A small centrifuge's ABS rotor is moulded round this hub, which joins it to the motor shaft at 6000 rpm and lets it come off for washing. Heights count from the lower end of the rotor's stem, which is 13 mm across and topped by a cap whose top is 12 mm up: the 3.175 mm shaft ends at 10 mm, and has a flat, 1.2 mm from its axis, between 0.9 and 4.5 mm. An M3 × 5 set screw, tightened from the side to 0.3 N m, must meet that flat at 2.7 mm; the motor stalls at 0.031 N m, the rotor's rim lies 45.5 mm from the axis, water, detergent and 70% alcohol reach the hub, and 10,000 are needed a year.

The set screw decides the material. At 0.3 N m it presses with about 0.3 / (0.2 × 0.003) = 500 N, and its 3.4 mm of thread carries 500 / (π × 2.5 × 3.4) = 19 MPa. That is close to the shear strength of ABS, but light work for brass, which also turns freely and does not rust.

The bore is 3.2 mm, 0.025 mm over the shaft, and uses the shaft's full 10 mm. Tilted in that clearance, the rotor's rim moves 0.025 / 9.7 × 45.5 = 0.12 mm; half the length would double it. A 0.3 mm chamfer at the lower mouth leads the shaft in.

The outside is 10 mm, which leaves about 1.5 mm of plastic in the stem. It is knurled to hold the stall torque, 0.031 / 0.005 = 6 N at its surface. Knurl, outside and reamed bore are made in one chucking, so they run true to each other. The M3 hole is then cross-drilled through one wall and tapped.

CAD program (FreeCAD, mm):

```python
"""Hub."""

import FreeCAD as App
import Part
from FreeCAD import Vector

HUB_D = 10
HUB_L = 10
HUB_BORE = 3.2
HUB_CHAMFER = 0.3
SET_Z = 2.7

hub = Part.makeCylinder(HUB_D / 2, HUB_L)
hub = hub.cut(Part.makeCylinder(HUB_BORE / 2, HUB_L))
hub = hub.cut(Part.makeCone(HUB_BORE / 2 + HUB_CHAMFER, HUB_BORE / 2, HUB_CHAMFER))
hub = hub.cut(Part.makeCylinder(1.5, HUB_D, Vector(0, 0, SET_Z), Vector(1, 0, 0)))  # M3

result = hub.removeSplitter()
Part.show(result)
```
